This tray carries four batteries and slides into a UPS; 50,000 a year, indoors. Datum (mm): x from the centre, y back from the front plate's face, z up from its lower edge.

- Bay: floor z 5.5, 218 wide, ends at y 341.
- Batteries: 2.6 kg, 94 wide, 151 long, 65 high, up to 1.5 oversize. Left sides x −106.2 and −0.3, fronts y 15 and 173. Tapes 1 thick, 19 wide, centred 26 and 68 from each left side. Leads need 10 right of each battery, and everything before y 12.
- Front plate, 1.21 thick: holes x/z 84/45, 0/54.8, 0/20.4, −95.6/45, 101.5/71; right flange outside x 106.8, to y 11, z 27 to 74. Bushings, behind the plate 14.1 wide, 16.9 high and to y 8, at 96/59.8 and 96/37.6.
- Handle: 137.5 wide, passing forwards at z 41.7 to 51.1; holes x ±17 and ±51, z 35; 350 N pull.

The tray holds 10.4 kg, passes on a 350 N pull and must leave two 10 mm channels, so its walls have to be thin. Galvanised steel DX51D, 1.52 thick, is lanced and folded in a progressive die, which 50,000 a year pays for.

Four skids, 1 deep, run between the tapes. Floor tabs and the left wall give each battery 95.9 sideways and stop the front ones at y 12. A rib 3 high parts the rows.

The handle passes through a 138.3 x 10.7 slot from inside and pulls against the wall. Its rivet holes are countersunk, so the plate lies flat.

The right front corner stays open for the bushings; an ear above them takes the plate's fifth rivet. A lanced ramp rises 1.2 just behind the plate's flange, so the bay's mouth does not catch there. The rear corners overlap and take one rivet each, with a 3.5 hole in the outer sheet for the bends' scatter.

CAD program (CadQuery, mm):

```python
"""Pan."""

from math import asin, copysign, cos, degrees, radians, sin
import cadquery as cq

T, PLATE_T = 1.52, 1.21
R = 1.25  # inside the bends
BEND = R + T  # from a wall's outer face to the start of its bend
CORNER = 1.5
RIVET_HOLE, WIDE_HOLE = 3.2, 3.5  # the wider one, at the pan's corners, takes up the scatter of the bends
PLATE_W = 216
RETURN_DEPTH = 11
RETURN_Z = 27
EAR_X = 98.5
EAR_TOP = 74
WINDOW_BOTTOM = 41
WINDOW_TOP = 51.7
WALL_RIVETS = [(84, 45), (0, 54.8), (0, 20.4)]
LEFT_RIVET = (-95.6, 45)
EAR_RIVET = (101.5, 71)
PAN_LEFT, PAN_RIGHT, PAN_REAR, PAN_Z, WALL_TOP = -PLATE_W / 2, PLATE_W / 2 - PLATE_T, 331.1, 6.5, 53.5
FLOOR = PAN_Z + T
END_HALF, FRONT_TOP = 88.6, 58.8  # front and rear wall
FLANGE_Z, FRONT_FLANGE_X, REAR_FLANGE_X = 13, 89.2, 74  # corner flanges
REAR_RIVETS, SINK_D = [(x, 44) for x in (-81.3, 81.3)], 5  # their heads are sunk flush on the blocks' side
EAR_REAR, EAR_Z, EAR_CLIP = 15, 65, 5  # the ear's flange is clipped to pass the upper bushing
SLOT_W = 138.3  # behind the plate's window; the handle's lip passes through it from inside
RAMP_L, RAMP_W, RAMP_Z = 14, 10, RETURN_Z + 10  # lanced from the right wall, it leads the bay's mouth onto the plate's return flange
RAMP_Y, RAMP_RISE = RETURN_DEPTH + 1 + RAMP_L, degrees(asin(PLATE_T / RAMP_L))  # its root and slope
SKID_L, SKID_W, SKID_H = 86, 7, 1
RIB_L, RIB_W, RIB_H = 184, 2.3, 3  # cross rib between the rows
RIB_ROUND = 0.4  # corner radius of a rib's top, by its width
TAB_H, TAB_CUT, TAB_WINDOW = 10, 1.6, 13.4  # locating tabs, the cut round them and the opening that they leave
HANDLE_RIVETS = [(x, 35) for x in (-51, -17, 17, 51)]
BLOCK_L = 151
BLOCK_H = 94
COLUMNS, ROWS = (-106.2, -0.3), (15, 173)  # foot and front end of each block
LIDS = [x + BLOCK_H for x in COLUMNS]
SKID_YS, RIB_Y = (70, 258), (ROWS[0] + BLOCK_L + ROWS[1]) / 2
FOOT_PLAY, LID_PLAY, END_PLAY = 0.3, 1.6, 3  # a block 2 % over size goes in, and meets a tab before a fuse, terminal or lead is pinched
TABS = [*[(x + LID_PLAY, y + 65, 0, 70) for x in LIDS for y in ROWS],  # middle of the face, the way it backs in degrees, and length
        *[(COLUMNS[1] - FOOT_PLAY, y + along, 180, 16) for y in ROWS for along in (15, 134)],
        *[(x + BLOCK_H / 2, ROWS[0] - END_PLAY, 270, 50) for x in COLUMNS]]


def strip(plane, points, t=T, r=R):
    """Section of a bent sheet, from the corners of its middle line."""
    points = [cq.Vector(*point) for point in points]
    normals = [cq.Vector(a.y - b.y, b.x - a.x).normalized() for a, b in zip(points, points[1:])]
    bends = []
    for corner, m, n in zip(points[1:], normals, normals[1:]):
        radius = copysign(r + t / 2, m.cross(n).z)  # positive in a left turn
        centre = corner + (m + n) * (radius / (1 + m.dot(n)))
        bends.append((centre, radius, (m, (m + n).normalized(), n)))

    start, end = normals[0] * (t / 2), normals[-1] * (t / 2)
    p = points[0] + start
    section = plane.moveTo(p.x, p.y)
    for centre, radius, arms in bends:
        a, b, c = [centre - n * (radius - t / 2) for n in arms]
        section = section.lineTo(a.x, a.y).threePointArc(b, c)
    for p in (points[-1] + end, points[-1] - end):
        section = section.lineTo(p.x, p.y)
    for centre, radius, arms in reversed(bends):
        a, b, c = [centre - n * (radius + t / 2) for n in reversed(arms)]
        section = section.lineTo(a.x, a.y).threePointArc(b, c)
    p = points[0] - start
    return section.lineTo(p.x, p.y).close()


def walk(start, *legs):
    """Corners of a line, from the length and direction of each leg."""
    points = [start]
    for length, angle in legs:
        x, z = points[-1]
        points.append((x + length * cos(radians(angle)), z + length * sin(radians(angle))))
    return points


def emboss(length, width, height):
    """The room under a pressed rib with walls at 45 degrees, standing on z = 0."""
    base = cq.Sketch().rect(length + 2 * height, width + 2 * height).vertices().fillet(height + RIB_ROUND * width)
    return cq.Workplane("XY").placeSketch(base).extrude(height, taper=45)


def edges_at(part, axis, *points):
    """The straight edge along an axis that lies nearest to each point."""
    along = part.edges(axis).vals()
    nearest = [min(along, key=lambda edge: edge.distance(cq.Vertex.makeVertex(*point))) for point in points]
    return part.newObject(nearest)


def make_tab(length):
    """A tab turned up from the pan's floor; its face looks toward -x."""
    corners = [(T / 2, PAN_Z + TAB_H), (T / 2, PAN_Z + T / 2), (BEND + TAB_CUT, PAN_Z + T / 2)]
    return strip(cq.Workplane("XZ"), corners).extrude(length / 2, both=True)


left, right, mid, face, back = PAN_LEFT + T / 2, PAN_RIGHT - T / 2, PAN_Z + T / 2, PLATE_T + T / 2, PAN_REAR - T / 2  # middle planes
front, rear = PLATE_T + BEND, PAN_REAR - T - BEND  # where the corner flanges leave the side walls

# floor and side walls
pan = strip(
    cq.Workplane("XZ", origin=(0, rear, 0)), [(left, WALL_TOP), (left, mid), (right, mid), (right, WALL_TOP)]
).extrude(rear - front)

# front and rear wall
pan = pan.union(
    strip(cq.Workplane("YZ"), [(face, FRONT_TOP), (face, mid), (back, mid), (back, WALL_TOP)]).extrude(END_HALF, both=True)
)

# corner flanges
for corners in (
    [(left, front + T), (left, face), (-FRONT_FLANGE_X, face)],
    [(left, rear - T), (left, back - T), (-REAR_FLANGE_X, back - T)],
    [(right, rear - T), (right, back - T), (REAR_FLANGE_X, back - T)],
):
    pan = pan.union(strip(cq.Workplane("XY", origin=(0, 0, FLANGE_Z)), corners).extrude(WALL_TOP - FLANGE_Z))

# ear of the right wall
pan = pan.union(
    cq.Workplane("XY", origin=(right, (front + EAR_REAR) / 2, WALL_TOP))
    .box(T, EAR_REAR - front, EAR_Z - WALL_TOP, centered=(True, True, False))
)
pan = pan.union(
    strip(cq.Workplane("XY", origin=(0, 0, EAR_Z)), [(right, EAR_REAR), (right, face), (EAR_X, face)]).extrude(EAR_TOP - EAR_Z)
)
pan = edges_at(pan, "|Y", (EAR_X, PLATE_T, EAR_Z)).chamfer(EAR_CLIP)
corners = [(s * END_HALF, y, z) for s in (-1, 1) for y, z in ((PLATE_T, FRONT_TOP), (PAN_REAR, WALL_TOP))]
corners += [(x, y, z) for x, y in ((-FRONT_FLANGE_X, PLATE_T), (-REAR_FLANGE_X, rear), (REAR_FLANGE_X, rear)) for z in (FLANGE_Z, WALL_TOP)]
pan = edges_at(pan, "|Y", *corners, (EAR_X, PLATE_T, EAR_TOP)).fillet(CORNER)
pan = edges_at(pan, "|X", (right, EAR_REAR, EAR_TOP), (right, EAR_REAR, WALL_TOP)).fillet(CORNER)

# Pressed skids and cross rib
skid = emboss(SKID_L, SKID_W, SKID_H).rotate((0, 0, 0), (0, 0, 1), 90).rotate((0, 0, 0), (1, 0, 0), 180)
rib = emboss(RIB_L, RIB_W, RIB_H)
skids = (
    cq.Workplane("XY")
    .pushPoints([(x + BLOCK_H / 2, y) for x in COLUMNS for y in SKID_YS])
    .eachpoint(lambda place: skid.val().moved(place))
)
pan = (
    pan.union(skids.translate((0, 0, PAN_Z)))
    .union(rib.translate((0, RIB_Y, FLOOR)))
    .cut(skids.translate((0, 0, FLOOR)))
    .cut(rib.translate((0, RIB_Y, PAN_Z)))
)

# Tabs at the blocks' lids, the right column's feet and the front row's ends, and the ramp
for x, y, turn, length in TABS:
    window = (
        cq.Workplane("XY", origin=(BEND + TAB_CUT - TAB_WINDOW / 2, 0, PAN_Z))
        .box(TAB_WINDOW, length + 2 * TAB_CUT, T, centered=(True, True, False))
    )
    pan = pan.cut(window.rotate((0, 0, 0), (0, 0, 1), turn).translate((x, y, 0)))
    pan = pan.union(make_tab(length).rotate((0, 0, 0), (0, 0, 1), turn).translate((x, y, 0)))
pan = pan.cut(cq.Workplane("XY", origin=(right, RAMP_Y - RAMP_L / 2, RAMP_Z)).box(T, RAMP_L, RAMP_W))
pan = pan.union(
    strip(
        cq.Workplane("XY", origin=(0, 0, RAMP_Z)),
        [(right, RAMP_Y + T), *walk((right, RAMP_Y), (RAMP_L, RAMP_RISE - 90))],
    ).extrude(RAMP_W / 2, both=True)
)

pan = pan.cut(
    cq.Workplane("XY", origin=(0, PLATE_T, (WINDOW_BOTTOM + WINDOW_TOP) / 2))
    .box(SLOT_W, T, WINDOW_TOP - WINDOW_BOTTOM, centered=(True, False, True))
    .edges("|Y")
    .fillet(R)
)
for y, d, places in ((PLATE_T, RIVET_HOLE, [*WALL_RIVETS, EAR_RIVET]), (PLATE_T, WIDE_HOLE, [LEFT_RIVET]), (PAN_REAR - T, WIDE_HOLE, REAR_RIVETS)):
    pan = pan.copyWorkplane(cq.Workplane("XZ", origin=(0, y, 0))).pushPoints(places).hole(d, T)
for y, places in ((PAN_REAR - 2 * T, REAR_RIVETS), (PLATE_T, HANDLE_RIVETS)):
    pan = pan.copyWorkplane(cq.Workplane("XZ", origin=(0, y, 0))).pushPoints(places).cskHole(RIVET_HOLE, SINK_D, 90, T)

result = pan
```
